Four of these on each small quadcopter, 12,000 a year, hold a motor on the end of a circuit-board arm and stand the aircraft on the floor. Take the motor axis as z, the floor as z = 0 and the arm along -x. The motor is 7 mm in diameter, with its front at z = 25 and its back at z = 8.6. The arm is 2.8 mm wide, lies at z = 13.4 to 15 with ±0.1 mm on its thickness, and ends 6.1 mm from the axis. Two 0.7 mm leads run from the motor's back to a plug under the arm at x = -23.8, z = 11.3, and must not hang loose. The motor comes with the plug already on its leads, so the plug, 4.2 by 1.8 mm across its flange, must pass down through the part first. On two of the four, a flat tail fin is tied on in a vertical plane 45° from the arm and 1.5 mm from the axis, between z = 5.7 and 14.2. The motor pulls up 0.15 N and twists with 0.9 mN m; a hard landing gives 3.3 N. Users must be able to pull the part off the arm by hand.

At 12,000 a year a mould pays, and a polyamide gives tough, springy walls about 0.7 mm thick.

A sleeve from z = 6.7 to 16.6 holds the can. Three crush ribs on a 6.8 mm circle grip it, so the bore itself need not be exact. Three lugs stop it at z = 8.6, leaving 1 mm over the floor for the leads to turn out through a slot.

The arm channel is open above and below in turn. The mould halves meet inside it on 4° faces, so no slide is needed. The arm rests on two floors. A rib between them reaches 0.15 mm into its thickness and springs it down, while side ribs centre it. Ramps let it slide in. The holding force is to be tested.

Two hooks under the channel carry the leads, each faced by a barb.

Two legs spread 45° to either side of the arm's line. Each is a flat blade, 1.55 mm thick at the parting line, so a fin can lie against its side.

The model, in build123d:

```python
"""Motor mount."""

import math
from build123d import *

DOWN = (Align.CENTER, Align.CENTER, Align.MAX)
ARM = 46  # centre to each motor axis
MAIN_Z, MAIN_T = 13.4, 1.6
MAIN_TOP = MAIN_Z + MAIN_T
ARM_W = 2.8
ARM_TIP = 39.9
DRAFT, SHUT_OFF = 1, 4
PARTING = 12.4
SLEEVE_D, SLEEVE_Z, SLEEVE_TOP = 8.7, 6.7, 16.6
BORE_D, BORE_DRAFT, RIB_D, RIBS = 7.1, 0.55, 6.8, 3  # crush ribs grip a 7 mm can
RIB_CREST, RIB_LEAD = 0.1, 1.3
FLOOR_T, FLOOR_HOLE, LEAD_SLOT = 0.9, 4, 1.9
LUG_W, LUG_R = 1, 2.5
CHANNEL_W, CHANNEL_TOP, CHANNEL_END = 4.5, 16.1, 23.6
ARM_PLAY, ARM_HEADROOM = 0.1, 0.15  # room on each side of the arm, and over it
ARM_GRIP, GRIP_H, GRIPS_AT = 0.05, 1, (8, 20.4)  # how far the side ribs reach into the arm, their height and their places
ARM_PRELOAD, PRELOAD_AT = 0.15, 13  # a rib under the first bridge springs the arm onto the two floors with about 25 N
LEAD_IN, FLOOR_LEAD = 20, 0.35  # angle of the ramps that the arm meets; depth of those on the floors
SLOT_HALF = ARM_W / 2 + ARM_PLAY
WINDOWS = [(ARM - ARM_TIP, 11), (14.4, 17.9), (19.7, 21.9)]  # open above; the bridges between them are open below
POCKET = (4.4, 5.3)
HOOKS = [(7.6, 9.6, 11, -1), (14.4, 14.4, 17.9, 1)]  # from, start of the lip, to, side; the floor is open only over a lip
HOOK_Z, HOOK_T, HOOK_LIP = 10.8, 0.8, 2
BARBS, BARB_Z, BARB_TIP = [(11, 9.2, 1), (14.4, 16.2, -1)], 11, 0.5  # steep edge, foot of the slope, side: one faces each hook
LEG_ANGLE, LEG_OFFSET, LEG_ROOT, LEG_R = 45, 0.7, 3.2, 0.45
LEG_FOOT, LEG_OUT, LEG_TOP_OUT = (4.1, 6.9), 7.4, 7.2
LEG_FOOT_T, LEG_T, LEG_TOP_T, LEG_TOP, LEG_SHOULDER, LEG_BLEND = 1.2, 1.55, 1.4, 16.5, 1.3, 0.9
MOTOR_Z = 25
CAN_L = 16
CAP_RIM = 0.4
MOTOR_SEAT = MOTOR_Z - CAN_L - CAP_RIM


def tan(degrees):
    return math.tan(math.radians(degrees))


def wedge(near, far, z0, z1, lean):
    """A profile along the arm between two distances from the motor, true at the board's middle. lean 1 widens upward, -1 downward."""
    grow = [lean * (z - MAIN_Z - MAIN_T / 2) * tan(SHUT_OFF) for z in (z0, z1)]
    return [(-far - grow[0], z0), (-near + grow[0], z0), (-near + grow[1], z1), (-far - grow[1], z1)]


def bridges():
    """From and to of each bridge over the arm; the last one runs out at the channel's mouth."""
    return list(zip([far for _, far in WINDOWS], [near for near, _ in WINDOWS[1:]] + [CHANNEL_END + 1]))


def crush_rib(crest, root, width=RIB_CREST):
    """The section of a rib with flanks at 45 degrees, between two distances along x."""
    half = width / 2 + abs(root - crest)
    return [(crest, -width / 2), (root, -half), (root, half), (crest, width / 2)]


def ramped_rib(at, crest, root, width=RIB_CREST):
    """The section of a rib in the arm channel, with its ramp toward the mouth."""
    rise = abs(root - crest)
    return [(-at, crest), (-at + rise, root), (-at - width - rise / tan(LEAD_IN), root), (-at - width, crest)]


def mount_leg():
    def section(z, flare=0):
        taper = lambda foot, parting: foot + (parting - foot) * z / PARTING
        return z, taper(LEG_FOOT[0], LEG_ROOT) - flare, taper(LEG_FOOT[1], LEG_OUT), taper(LEG_FOOT_T, LEG_T)

    # The inner edge blends into the sleeve's floor
    sections = [section(0), section(SLEEVE_Z - LEG_BLEND), section(SLEEVE_Z - LEG_BLEND / 3, LEG_BLEND / 4), section(SLEEVE_Z + 0.1, LEG_BLEND),
                section(PARTING), (LEG_TOP, LEG_ROOT, LEG_TOP_OUT, LEG_TOP_T)]
    with BuildPart() as leg:
        for z, inner, outer, thick in sections:
            with BuildSketch(Plane.XY.offset(z)), Locations(((inner + outer) / 2, 0)):
                RectangleRounded(outer - inner, thick, LEG_R)
        loft(ruled=True)
        fillet(leg.edges().group_by(Axis.Z)[0], 0.3)
        with BuildSketch(Plane.XZ), Locations((LEG_TOP_OUT + 0.1 - LEG_SHOULDER, LEG_TOP + 0.05 - LEG_SHOULDER)):
            Rectangle(2 * LEG_SHOULDER, 2 * LEG_SHOULDER, align=Align.MIN)
            Circle(LEG_SHOULDER, mode=Mode.SUBTRACT)
        extrude(amount=LEG_T, both=True, mode=Mode.SUBTRACT)
    return leg.part


leg = mount_leg()
radius = lambda z: SLEEVE_D / 2 - abs(z - PARTING) * tan(DRAFT)
side = lambda z: CHANNEL_W / 2 - abs(z - PARTING) * tan(DRAFT)
slot, under, over = SLOT_HALF, MAIN_Z, MAIN_TOP + ARM_HEADROOM
mouth = BORE_D / 2 + (SLEEVE_TOP - SLEEVE_Z - FLOOR_T) * tan(BORE_DRAFT)
with BuildPart() as mount:
    with BuildSketch(Plane.XZ) as sleeve:
        Polygon((0, SLEEVE_Z), *((radius(z), z) for z in (SLEEVE_Z, PARTING, SLEEVE_TOP)), (0, SLEEVE_TOP), align=None)
        fillet(sleeve.vertices().group_by(Axis.Y)[0].sort_by(Axis.X)[-1], 0.5)
    revolve(axis=Axis.Z)
    with Locations(*(Rot(0, 0, way * LEG_ANGLE) * Pos(0, -way * LEG_OFFSET) for way in (-1, 1))):
        add(leg)
    # Arm channel, with a wire hook and a barb under each side wall
    with BuildSketch(Plane.YZ):
        Polygon((-side(PARTING), PARTING), (side(PARTING), PARTING), (side(CHANNEL_TOP), CHANNEL_TOP), (-side(CHANNEL_TOP), CHANNEL_TOP), align=None)
    extrude(amount=-CHANNEL_END)
    for near, far in WINDOWS + [POCKET]:
        with BuildSketch(Plane.XZ):
            Polygon(*wedge(near, far, under, CHANNEL_TOP, 1), align=None)
        extrude(amount=slot, both=True, mode=Mode.SUBTRACT)
    for near, far in bridges():
        with BuildSketch(Plane.XZ):
            Polygon(*wedge(near, far, PARTING, over, -1), align=None)
        extrude(amount=slot, both=True, mode=Mode.SUBTRACT)
    for near, lip, far, way in HOOKS:
        with BuildSketch(Plane.XZ.offset(-way * slot)):
            Polygon(*wedge(near, far, HOOK_Z, PARTING, 1), align=None)
        extrude(amount=CHANNEL_W / 2 - slot, dir=(0, way, 0))
        with BuildSketch(Plane.XZ.offset(-way * slot)):
            Polygon(*wedge(lip, far, HOOK_Z, HOOK_Z + HOOK_T, 1), align=None)
        extrude(amount=HOOK_LIP, dir=(0, -way, 0))
        with BuildSketch(Plane.XZ):
            Polygon(*wedge(lip, far, HOOK_Z + HOOK_T, under, 1), align=None)
        extrude(amount=slot, both=True, mode=Mode.SUBTRACT)
    for steep, foot, way in BARBS:
        tip = steep + way * (BARB_Z - PARTING) * tan(SHUT_OFF)
        with BuildSketch(Plane.XZ.offset(-way * slot)):
            Polygon((-steep, PARTING), (-tip, BARB_Z), (-tip + way * BARB_TIP, BARB_Z), (-foot, PARTING), align=None)
        extrude(amount=CHANNEL_W / 2 - slot, dir=(0, way, 0))
    # The arm lies flat on two floors, which take thrust and landings; each begins with a ramp
    for start in (HOOKS[0][1], WINDOWS[-1][1]):
        with BuildSketch(Plane.XZ):
            Polygon((-start - 0.1, under), (-start - 0.1, under - FLOOR_LEAD), (-start - 0.1 + FLOOR_LEAD / tan(LEAD_IN), under), align=None)
        extrude(amount=slot, both=True, mode=Mode.SUBTRACT)
    # Ribs on both walls centre it, and one under the first bridge presses it down between the floors
    with BuildSketch(Plane.XY.offset(under)):
        for x in GRIPS_AT:
            Polygon(*ramped_rib(x, ARM_W / 2 - ARM_GRIP, slot + 0.02), align=None)
        mirror(about=Plane.XZ)
    extrude(amount=GRIP_H)
    with BuildSketch(Plane.XZ):
        Polygon(*ramped_rib(PRELOAD_AT, MAIN_TOP - ARM_PRELOAD, over + 0.02, 3 * RIB_CREST), align=None)
    extrude(amount=slot, both=True)
    # Motor seat: a bore with ribs that lead the can in and grip it, three lugs on the floor, and the way out for the leads
    with BuildSketch(Plane.XZ):
        Polygon((0, SLEEVE_Z), (FLOOR_HOLE / 2, SLEEVE_Z), (FLOOR_HOLE / 2, SLEEVE_Z + FLOOR_T), (BORE_D / 2, SLEEVE_Z + FLOOR_T),
                (mouth, SLEEVE_TOP), (0, SLEEVE_TOP), align=None)
    revolve(axis=Axis.Z, mode=Mode.SUBTRACT)
    with BuildSketch(Plane.XY.offset(SLEEVE_Z + FLOOR_T)), PolarLocations(0, RIBS):
        Polygon(*crush_rib(RIB_D / 2, mouth + 0.1), align=None)
    extrude(amount=SLEEVE_TOP - SLEEVE_Z - FLOOR_T - 0.1)
    with Locations((0, 0, SLEEVE_TOP)):
        Cone(RIB_D / 2 - 0.02, mouth - 0.01, RIB_LEAD, align=DOWN, mode=Mode.SUBTRACT)
    with Locations((0, 0, SLEEVE_Z + FLOOR_T)), PolarLocations(LUG_R, RIBS):
        Box(BORE_D / 2 + 0.2 - LUG_R, LUG_W, MOTOR_SEAT - SLEEVE_Z - FLOOR_T, align=(Align.MIN, Align.CENTER, Align.MIN))
    with BuildSketch(Plane.YZ):
        Polygon((-LEAD_SLOT / 2 - 0.3, SLEEVE_Z), (LEAD_SLOT / 2 + 0.3, SLEEVE_Z), (LEAD_SLOT / 2, PARTING), (-LEAD_SLOT / 2, PARTING), align=None)
    extrude(amount=-SLEEVE_D, mode=Mode.SUBTRACT)

result = mount.part
```
